- Front one of two plates, 66 mm apart, that carry a breaker's spring drive. Most shafts cross both; levers swing between.
- (x, z) from the camshaft, seen from the front, in mm.
- Camshaft housing 34 (0, 0), 1,600 N.
- Bushes: 26 (-88, -10); 18 (-137, 40), (-163, 20); 16 (-137, -40).
- Studs and pillars 10: (-69, 26), (-30, -38), (58, 41), (18, -60), (-137, -60).
- Pins 8: (-99, 35), (-3, -72). Spring posts 4: (-163, -71), (-41, -6), (-6, -88).
- Motor behind: boss 32 (71.5, -38), four M5 on a 44 circle.
- Closing coil behind: M4 (-105.5, -38), (-85.5, -38).
- Trip coil's bracket: x = -196, z = -45 to -1.
- Holes 5 for cable ties: (-165, -78), (-84, -78).
- Gear, 130 across, on the camshaft 2 ahead.
- Deck above, z = 64: M8 at x = -109, -87, 49, 21 ahead.
- Bolt head at x = -173 hangs to z = 55.
- 2,000 a year; damp air.

What matters here is where the holes are. Most of the shafts run through both plates, so the seats for housing, bushes, studs and pillars are bored in one set-up after the outline has been laser cut and folded.

Strength is no issue at 5 mm: the camshaft presses its seat with 1,600 N / (34 x 5 mm) = 9 MPa. Plain S235 does, zinc plated.

The plate hangs from the deck by two flanges folded forward, away from the levers. They are 46 and 28 mm wide with a gap between, because the gear's top reaches z = 65, above the deck's underside.

The gear also passes 2 mm in front of the plate, so the motor's M5 screws are countersunk flush.

The outline follows its neighbours. At the left the top edge steps down to z = 35, 20 mm under the pole's bolt head. A tongue at the bottom holds the pin at (-3, -72), which would otherwise sit right on the edge, and reaches z = -95 for the lowest spring post. The left end is straight, for the trip coil's bracket to be welded across it.

The part in CadQuery (millimetres):

```python
"""Front plate. The origin is the camshaft's axis at the plate's rear face; y points up, as z does in the brief, and z to the front.
from_cam brings places in the breaker's box, (x, z), to that origin."""

import math
import cadquery as cq


def polar(radius, angle, about=(0, 0)):
    return (about[0] + radius * math.cos(math.radians(angle)), about[1] + radius * math.sin(math.radians(angle)))


def heading(a, b):
    return math.degrees(math.atan2(b[1] - a[1], b[0] - a[0]))


def swung(point, angle, about=(0, 0)):
    """A point of a lever, with the lever turned by angle and its pivot laid on about."""
    return polar(math.hypot(*point), heading((0, 0), point) + angle, about)


def corner_angle(a, b, across):
    """The angle of a triangle between its sides a and b."""
    return math.degrees(math.acos((a ** 2 + b ** 2 - across ** 2) / (2 * a * b)))


def round_post(spring, neck):
    """How far past a post's middle the wire of a spring's hook lies."""
    return (neck + spring[1]) / 2


def through_hole(spring, hole, t):
    """The same for a hole in a plate of thickness t."""
    outside, wire = spring[:2]
    inside = outside / 2 - wire
    return (wire - hole) / 2 + inside - math.sqrt(inside ** 2 - t ** 2 / 4)


CLEAR = {2.5: 3, 3: 3.4, 4: 4.5, 5: 5.5, 6: 6.6, 8: 9, 10: 11, 12: 13.5}
DRIVE_BOSS = 32  # centring boss diameter
DRIVE_PCD = 44  # bolt circle
DRIVE_N = 4  # tapped holes
BOX_TOP = 215
SHEET = 3
ROOF = BOX_TOP - SHEET
CAM_AT = (-125, 140)
ROCKER_AT = (-288, 160)
DECK_T = 8
DECK_Z = ROOF - DECK_T
PIVOT_Z = 130
MAIN_AT, LATCH_AT, TRIP_AT, HOOK_AT = (-213, PIVOT_Z), (-262, 180), (-262, 100), (-194, 166)
PLATE_T = 5
PLATE_TOP = 193
FRONT_PLATE_Y = -58
PLATE_FLANGE = 34
FRONT_FLANGES = [(-246, -200), (-90, -62)]
FRAME_BOLTS = [(x, -84) for x in (-234, -212, -76)]
PILLARS = [(-67, 181), (-107, 80), (-262, 80)]
PILLAR_SPIGOT = (10, 4)
BUSHES = {10: (16, 8, 22), 12: (18, 12, 24), 20: (26, 15, 32)}  # bore: outside, length, flange
BUSH_FLANGE = 3
NEEDLE_BOSS = (34, BUSHES[20][1] - BUSH_FLANGE, 38)  # the camshaft's housing: outside, length under its flange, flange
MODULE = 2
GEAR_TEETH = 63
PINION_TEETH = 18
MOTOR_ANGLE = -28
MOTOR_AT = polar(MODULE * (GEAR_TEETH + PINION_TEETH) / 2, MOTOR_ANGLE, CAM_AT)
MOTOR_SCREWS = [polar(DRIVE_PCD / 2, 45 + 90 * k, MOTOR_AT) for k in range(DRIVE_N)]
PAWL_PIVOT = (30, 27)
PAWL_ANGLES = [45, 30, 75]
UNCOUPLED = 187
PAWL_TAIL, PAWL_TAIL_R, PAWL_LIFT = (-8, 26), 3, 7.5  # from the pivot; so far turned, the nose is out of its tooth
LIFTER_REACH = 72
LIFTER_HEAD = 30
LIFTER_SEAT = 8
LIFTED_TAIL = swung(swung(PAWL_TAIL, PAWL_LIFT, PAWL_PIVOT), PAWL_ANGLES[1] - UNCOUPLED)
LIFTER_AT = polar(LIFTER_REACH, heading((0, 0), LIFTED_TAIL) - corner_angle(LIFTER_REACH, math.hypot(*LIFTED_TAIL), LIFTER_HEAD / 2 + PAWL_TAIL_R), CAM_AT)
FINGER_T = 6
ROCKER_FINGERS = [polar(26, -25), polar(46, -90)]
HOOK_EAR = (22, 12)
HOOK_LEG = (4, -64)
HOOK_LEG_R = 5
HOOK_STOP = (-30, 9)
HOOK_STUD_D = 10
BLOCK_AT = (-155, HOOK_AT[1] + HOOK_LEG[1])
BLOCK_SWING = 20
BLOCK_EAR = polar(17, -40)
LATCH_STUDS = [HOOK_AT, BLOCK_AT]
RETURN_SPRING = (10, 1, 47, 16.25)
HOOK_HOLE = 3
POST_PIN_D = 4
STOP_PIN_D = 8
POST_NECK = (2.8, 1.5)
SOLENOID = (44, 28, 26)
SOLENOID_RUN = 1.5
SOLENOID_HOLES = 20
SOLENOID_NOSE = 2
SOLENOID_AT = (HOOK_AT[0] + HOOK_LEG[0] - HOOK_LEG_R - SOLENOID_RUN - SOLENOID_NOSE - SOLENOID[0] / 2, HOOK_AT[1] + HOOK_LEG[1])
COIL_BRACKET_X = -321
HOOK_STOP_AT = swung(HOOK_STOP, 0, HOOK_AT)
RETURNS = [(swung(ROCKER_FINGERS[1], 0, ROCKER_AT), -90), (swung(HOOK_EAR, 0, HOOK_AT), -82), (swung(BLOCK_EAR, BLOCK_SWING, BLOCK_AT), -80)]
RETURN_SEAT = round_post(RETURN_SPRING, POST_NECK[0])
RETURN_GRIP = through_hole(RETURN_SPRING, HOOK_HOLE, FINGER_T)
PLATE_POSTS = [polar(RETURN_SPRING[2] - RETURN_SEAT - RETURN_GRIP, way, hook) for hook, way in RETURNS]
TIE_HOLE = 5
FRONT_TIES = [(-290, 62), (-209, 62)]
SUNK_HEAD = 2.24  # diameters across a countersunk head, ISO 10642


def outline(points):
    """A polygon; a corner with a third number is rounded by it."""
    corners = [p[:2] for p in points]
    sketch = cq.Sketch().polygon(corners + corners[:1])
    for p in points:
        if len(p) > 2:
            sketch = sketch.reset().vertices(cq.selectors.NearestToPointSelector((p[0], p[1], 0))).fillet(p[2])
    return sketch.reset()


def from_cam(point):
    """The side plate has its origin on the camshaft."""
    return (point[0] - CAM_AT[0], point[1] - CAM_AT[1], *point[2:])


edge = [(-300, 56, 5), (-205, 56, 5), (-190, 68), (-150, 68), (-138, 45, 5), (-124, 45, 5), (-112, 68), (-24, 68, 10), (-24, 135, 10), (-54, PLATE_TOP, 5),
        (-280, PLATE_TOP, 5), (-285, 175, 4), (COIL_BRACKET_X, 175, 20), (COIL_BRACKET_X, 86, 10)]  # stepped down under the first pole's bolt
plate = cq.Workplane("XY").placeSketch(outline([from_cam(p) for p in edge])).extrude(PLATE_T)

# flanges, folded to the front under the deck
top = DECK_Z - CAM_AT[1]
bend = top - 3 * PLATE_T
for left, right in FRONT_FLANGES:
    flange = (
        cq.Workplane("YZ", origin=(left - CAM_AT[0], 0, 0))
        .moveTo(bend, 0)
        .lineTo(top - 2 * PLATE_T, 0)
        .tangentArcPoint((top, 2 * PLATE_T), relative=False)
        .lineTo(top, PLATE_FLANGE)
        .lineTo(top - PLATE_T, PLATE_FLANGE)
        .lineTo(top - PLATE_T, 2 * PLATE_T)
        .tangentArcPoint((top - 2 * PLATE_T, PLATE_T), relative=False)
        .lineTo(bend, PLATE_T)
        .close()
        .extrude(right - left)
    )
    plate = plate.union(flange)
plate = (
    plate.copyWorkplane(cq.Workplane("XZ"))
    .pushPoints([(x - CAM_AT[0], FRONT_PLATE_Y - y) for x, y in FRAME_BOLTS])
    .hole(CLEAR[8])
)

face = cq.Workplane("XY", origin=(0, 0, PLATE_T))
screws = [(SOLENOID_AT[0] + s * SOLENOID_HOLES / 2, SOLENOID_AT[1]) for s in (-1, 1)]
for places, d in (([CAM_AT], NEEDLE_BOSS[0]), ([MAIN_AT], BUSHES[20][0]), ([LATCH_AT], BUSHES[12][0]), ([TRIP_AT], BUSHES[10][0]), (PILLARS, PILLAR_SPIGOT[0]),
                  ([ROCKER_AT], BUSHES[12][0]), (LATCH_STUDS, HOOK_STUD_D), ([MOTOR_AT], DRIVE_BOSS + 0.1), ([HOOK_STOP_AT], STOP_PIN_D), (PLATE_POSTS, POST_PIN_D), (screws, CLEAR[4]),
                  (FRONT_TIES, TIE_HOLE), ([LIFTER_AT], LIFTER_SEAT)):
    plate = plate.copyWorkplane(face).pushPoints([from_cam(p) for p in places]).hole(d)
plate = (
    plate.copyWorkplane(face)
    .pushPoints([from_cam(p) for p in MOTOR_SCREWS])
    .cskHole(CLEAR[5], SUNK_HEAD * 5, 90)
)

result = plate
```
